The closed oil circuit of a prosthetic hand changes volume by 1.2 cm3 as its cylinder rods move in and out, and a sprung piston must take that up on the suction side. It works in a 16 mm bore in a nylon body. Measured from the bore's floor, the oil enters through a ring chamber from 16.6 to 20.4 mm, and the pump's bolt heads end the room at 19.4 mm. Below the piston is air, and a spring of 9.6 mm outside diameter that stands on the floor and presses with up to 20 N. The seal is an O-ring of 1.5 mm cord under a thin PTFE ring, in a groove 2 mm wide, and must never reach the ring chamber. We need 200 a year.

20 N on a 16 mm piston is only 1 bar, so strength is no issue. Low weight and a surface that doesn't score the nylon bore matter more: the piston is turned from acetal rod, with 0.08 mm of play all round.

1.2 cm3 over 201 mm2 is a travel of 5.9 mm. A piston 10 mm long leaves 9.4 mm in the room given, enough for filling tolerance as well.

It is a cup, open below. The spring sits 8 mm deep in a 10.4 mm bore, under a 2 mm roof, so spring and piston share the same height.

The seal's groove is centred 5.5 mm up. At the top of the travel its upper edge stands at 9.4 + 6.5 = 15.9 mm, just short of the ring chamber at 16.6. Under the groove 1.25 mm of wall remains.

The part in CadQuery (millimetres):

```python
"""Equaliser piston."""

import cadquery as cq

SLIDING_GROOVE = 1.55
EQUALISER_D = 16
EQUALISER_LENGTH = 10
EQUALISER_SEAL = 5.5


def half_section(points):
    """The profile of a turned piece, as (radius, z)."""
    return cq.Workplane("XZ").polyline(points).close()


def groove(r_top, r_root, z, width):
    """Four profile points of an O-ring groove, going up."""
    return [(r_top, z - width / 2), (r_root, z - width / 2), (r_root, z + width / 2), (r_top, z + width / 2)]


r, top = EQUALISER_D / 2 - 0.08, EQUALISER_LENGTH

result = half_section(
    [
        (5.2, 0),
        (r - 0.4, 0),
        (r, 0.4),
        *groove(r, EQUALISER_D / 2 - SLIDING_GROOVE, EQUALISER_SEAL, 2),
        (r, top),
        (0, top),
        (0, top - 2),
        (5.2, top - 2),
    ]
).revolve(360, (0, 0, 0), (0, 1, 0))
```
